A 15-pin D-sub socket sits on a robot's rear panel, and its two jack screws need something to hold them from behind.

- The panel is 2 mm aluminium sheet with 3.2 mm holes for the screws.
- The screws are M3, 33.3 mm apart, with the socket midway between them. Their studs are 6 mm long and first pass the socket's 1 mm flange and the panel.
- The socket's rear shell, 27.5 x 10.7 mm with leaning ends, comes through the panel and carries on past this part.
- To one side, the next fitting behind the panel is a nut 41 mm away, centre to centre, 20 mm across its corners.
- Users tighten plugs by hand and sometimes tug the lead, up to about 50 N.
- Dry indoor air; 100 a year.

Two loose nuts would have to be held behind the panel while the jack screws turn. One plate with both threads can't spin, because the socket's shell passes through it.

I laser-cut it from 3 mm mild steel, tap it and zinc it. The M3 studs have 6 - 1 - 2 = 3 mm left behind the panel, so they fill the plate's thickness, six pitches. The 2 mm aluminium panel alone would give four, in softer metal.

The D-shaped opening is 28.8 x 11.4 mm, which clears the shell by about 0.35 mm at the top and bottom. At 44 x 18 mm the plate leaves 3.8 mm of steel outside each thread and stays 9 mm clear of the neighbouring nut.

The part in build123d (millimetres):

```python
"""Nut plate."""

import math
from build123d import *

def both_sides(*places):
    """Each place, and its mirror image across the y axis."""
    return [(side * x, y) for x, y in places for side in (-1, 1)]


DSUB_CUT = (28.8, 11.4)
DSUB_SCREWS = both_sides((16.65, 0))
NUT_PLATE_L, NUT_PLATE_W, NUT_PLATE_T = 44, 18, 3  # takes its jack screws behind the panel
DOWN = (Align.CENTER, Align.CENTER, Align.MAX)


def on_top(places, z):
    return Locations(*[Pos(x, y, z) for x, y in places])


def drilled(diameter, depth):
    Cylinder(diameter / 2, depth, align=DOWN, mode=Mode.SUBTRACT)


def d_outline(length, width, corner=2.5):
    """Of a D-sub, whose ends lean by 10 degrees."""
    with BuildSketch() as plan:
        Trapezoid(length + 2 * corner * (1 / math.tan(math.radians(40)) - 1), width, 80)
        fillet(plan.vertices(), corner)
    return plan.sketch


def nut_plate_outline():
    with BuildSketch() as plan:
        RectangleRounded(NUT_PLATE_L, NUT_PLATE_W, 2)
        add(d_outline(*DSUB_CUT), mode=Mode.SUBTRACT)
    return plan.sketch


with BuildPart() as plate:
    extrude(nut_plate_outline(), NUT_PLATE_T)
    with on_top(DSUB_SCREWS, NUT_PLATE_T):
        drilled(3, NUT_PLATE_T)

result = plate.part
```
